Top and bottom of an indoor distribution board are each closed by this wall, through which cables as large as a 120 mm² feeder enter. From the box's centre line, the wall's outer face (y 0) and the box's back (z 0), it fits between sides 522 mm apart, lies on a tab that reaches z 25, completes a 26 mm front rim at z 155, and lets past the sides' return lips at x ±236.5 to 238, z 136 to 155; a 510 x 110 mm gland plate centred at z 80 takes 4.2 mm tapping screws at x 0 and ±220, z 35 and 125, and at x ±245, z 80. The customer's inner cover, at least 15 mm behind the front, is screwed on at x ±131, y 40; 4,000 walls are needed a year, with no press tool of their own.

One wall has to close the box, pass the cables and carry the inner cover. It is 1.5 mm DC01 steel, laser cut and folded on a brake, so it needs no press tool, and it is powder coated with the welded box.

The cable window is 460 x 66 mm. That leaves 12 mm from its long edges to the screw centres, and 15 mm at its ends. The eight holes are 3.2 mm pilots, in which the 4.2 mm screws cut their own thread.

Three bends along the front edge make the 26 mm rim, a step back and a ledge. The ledge lies 17.5 mm behind the front and reaches 21 mm past the rim, with a 5 mm hole at each cover fixing, so no bracket has to be added.

Slots 2.3 mm wide let the 1.5 mm lips run through to the outer face. Between the sides the wall is 521.4 mm wide. At 522 mm, exactly their gap, it would have no play, and a box folded a few tenths narrow wouldn't take it. The 521.4 mm width leaves 0.3 mm at each side, which the weld bridges. Every hole is mirrored about the centre line, so the same wall, given a half turn, serves top and bottom.

The part in build123d (millimetres):

```python
"""End wall. Top or bottom, with its cable window, its rim and the ledge for an inner cover."""

from math import acos, atan2, cos, degrees, radians, sin, tan
from build123d import *

SIDES = (-1, 1)
BOX_W = 525
BOX_D = 155
SHEET, BEND_R = 1.5, 1.5
FOLD = SHEET + BEND_R
RIM, LIP, LEDGE = 26, 19, 21
OPENING_X = BOX_W / 2 - RIM
RELIEF = 2
SIDE_PLAY = 0.3  # at each side of the box, for the scatter of its folds; the weld bridges it
LEDGE_HOLE_X, LEDGE_HOLE_Y, LEDGE_HOLE_D = 131, 40, 5
GLAND_Z = 80
WINDOW_L, WINDOW_W, WINDOW_R = 460, 66, 5
GLAND_PITCH = 220
GLAND_ROW = 45
GLAND_END_X = 245
GLAND_PILOT = 3.2
GLAND_SCREWS = [(k * GLAND_PITCH, s * GLAND_ROW) for s in SIDES for k in (-1, 0, 1)] + [(s * GLAND_END_X, 0) for s in SIDES]


def polar(r, angle):
    return Vector(r * cos(radians(angle)), r * sin(radians(angle)))


def heading(v):
    return degrees(atan2(v.Y, v.X))


def outline(points, plane=Plane.XY):
    """A sketch inside these corners; a third number is a corner's radius."""
    if sum(a[0] * b[1] - a[1] * b[0] for a, b in zip(points, points[1:] + points[:1])) < 0:
        points = points[::-1]
    corners, edges, ends = [Vector(*p[:2]) for p in points], [], []
    for k, (p, given) in enumerate(zip(corners, points)):
        if len(given) < 3:
            ends.append((p, p))
            continue
        u, v = (corners[k - 1] - p).normalized(), (corners[(k + 1) % len(corners)] - p).normalized()
        r, half = given[2], acos(u.dot(v)) / 2
        ends.append((p + u * (r / tan(half)), p + v * (r / tan(half))))
        edges.append(Edge.make_three_point_arc(ends[-1][0], p + (u + v).normalized() * (r / sin(half) - r), ends[-1][1]))
    edges += [Edge.make_line(a[1], b[0]) for a, b in zip(ends, ends[1:] + ends[:1]) if (a[1] - b[0]).length > 1e-6]
    face = Face(Wire(edges))
    return plane * (face if face.normal_at().Z > 0 else -face)


def oblong(x0, x1, y0, y1, plane=Plane.XY, r=0):
    return outline([(*p, r) if r else p for p in ((x0, y0), (x1, y0), (x1, y1), (x0, y1))], plane)


def disc(x, y, d, plane=Plane.XY):
    return plane * Face(Wire.make_circle(d / 2, Plane((x, y, 0))))


def folded(path, t, r, plane=Plane.XY):
    """The section of a sheet t thick whose middle follows the path, with inside radius r at each bend."""
    points = [Vector(*p) for p in path]
    ways = [heading(b - a) for a, b in zip(points, points[1:])]
    sides = {1: [], -1: []}
    for p, before, after in zip(points, ways[:1] + ways, ways + ways[-1:]):
        bend = (after - before + 180) % 360 - 180
        for side, corners in sides.items():
            q = p + polar(t / 2 / cos(radians(bend / 2)), before + bend / 2 + side * 90)
            corners.append((q.X, q.Y, r if bend * side > 0 else r + t) if abs(bend) > 1e-6 else (q.X, q.Y))
    return outline(sides[-1] + sides[1][::-1], plane)


CUT = Mode.SUBTRACT
MID = SHEET / 2
END_PATH = [(MID, FOLD), (MID, BOX_D - MID), (RIM - MID, BOX_D - MID), (RIM - MID, BOX_D - LIP + MID), (RIM + LEDGE, BOX_D - LIP + MID)]

with BuildPart() as wall:
    extrude(folded(END_PATH, SHEET, BEND_R, Plane.YZ), OPENING_X - 0.3, both=True)
    extrude(oblong(SHEET + SIDE_PLAY - BOX_W / 2, BOX_W / 2 - SHEET - SIDE_PLAY, FOLD, BOX_D - FOLD, Plane.XZ), -SHEET)
    for s in SIDES:  # slots for the body's lips
        extrude(oblong(s * (OPENING_X - 0.3), s * (OPENING_X + RELIEF), BOX_D - LIP - 0.5, BOX_D, Plane.XZ), -SHEET, mode=CUT)
    extrude(oblong(-WINDOW_L / 2, WINDOW_L / 2, GLAND_Z - WINDOW_W / 2, GLAND_Z + WINDOW_W / 2, Plane.XZ, WINDOW_R), -SHEET, mode=CUT)
    extrude([disc(x, GLAND_Z + z, GLAND_PILOT, Plane.XZ) for x, z in GLAND_SCREWS], -SHEET, mode=CUT)
    with Locations((0, LEDGE_HOLE_Y)), GridLocations(2 * LEDGE_HOLE_X, 0, 2, 1):
        Hole(LEDGE_HOLE_D / 2)

result = wall.part
```
